- Draws the inner rings of a ball screw's thrust bearings against the screw's shoulder, and must not work loose.
- Screw end: thread M12 x 1, 14 mm long.
- It presses on a spacer of 16.5 mm outside diameter.
- Between that spacer and a coupling hub there is 10 mm along the screw.
- A fixed ring of 24 mm bore is put over it afterwards.
- Turns at up to 3,000 rpm, reversing with every stroke.
- Axial load: 2.1 kN at the motor's peak and 3.4 kN if the carriage strikes its stop, besides the clamping.
- It must come off again to change the bearings. 600 are needed a year.

Reversing at 3,000 rpm calls for a separate lock, and the 24 mm ring leaves no room for a tab washer. So the nut locks with a radial set screw. It is turned from free-cutting steel, cross-drilled, given flats and blackened.

- The outside is 22 mm, 1 mm clear of the ring all round. That leaves a 5 mm wall, enough for an M4 x 5 set screw to sit flush. A brass tip spares the screw's thread.
- At 8 mm long it leaves 2 mm to the coupling. Over half the thread's cylinder, 3.4 kN gives 3,400 / (π × 12 × 8 / 2) = 23 MPa of shear.
- Two flats, 19 mm across, take a spanner before the ring goes on.
- The outer edges are chamfered 0.5 mm.

The model, in FreeCAD:

```python
"""Locknut."""

import FreeCAD as App
import Part
from FreeCAD import Vector

LEAD_IN = 0.5  # chamfer at the outer edges
JOURNAL_D = 12
LOCKNUT_D = 22
LOCKNUT_L = 8
LOCKNUT_FLATS = 19

nut = Part.makeCylinder(LOCKNUT_D / 2, LOCKNUT_L)
nut = nut.makeChamfer(LEAD_IN, [e for e in nut.Edges if isinstance(e.Curve, Part.Circle)])
nut = nut.common(
    Part.makeBox(LOCKNUT_FLATS, LOCKNUT_D, LOCKNUT_L, Vector(-LOCKNUT_FLATS / 2, -LOCKNUT_D / 2, 0))
)
nut = nut.cut(Part.makeCylinder(JOURNAL_D / 2, LOCKNUT_L))  # M12 x 1
nut = nut.cut(
    Part.makeCylinder(2, LOCKNUT_D / 2, Vector(0, LOCKNUT_D / 2, LOCKNUT_L / 2), Vector(0, -1, 0))
)  # M4 for the set screw

result = nut
Part.show(result)
```
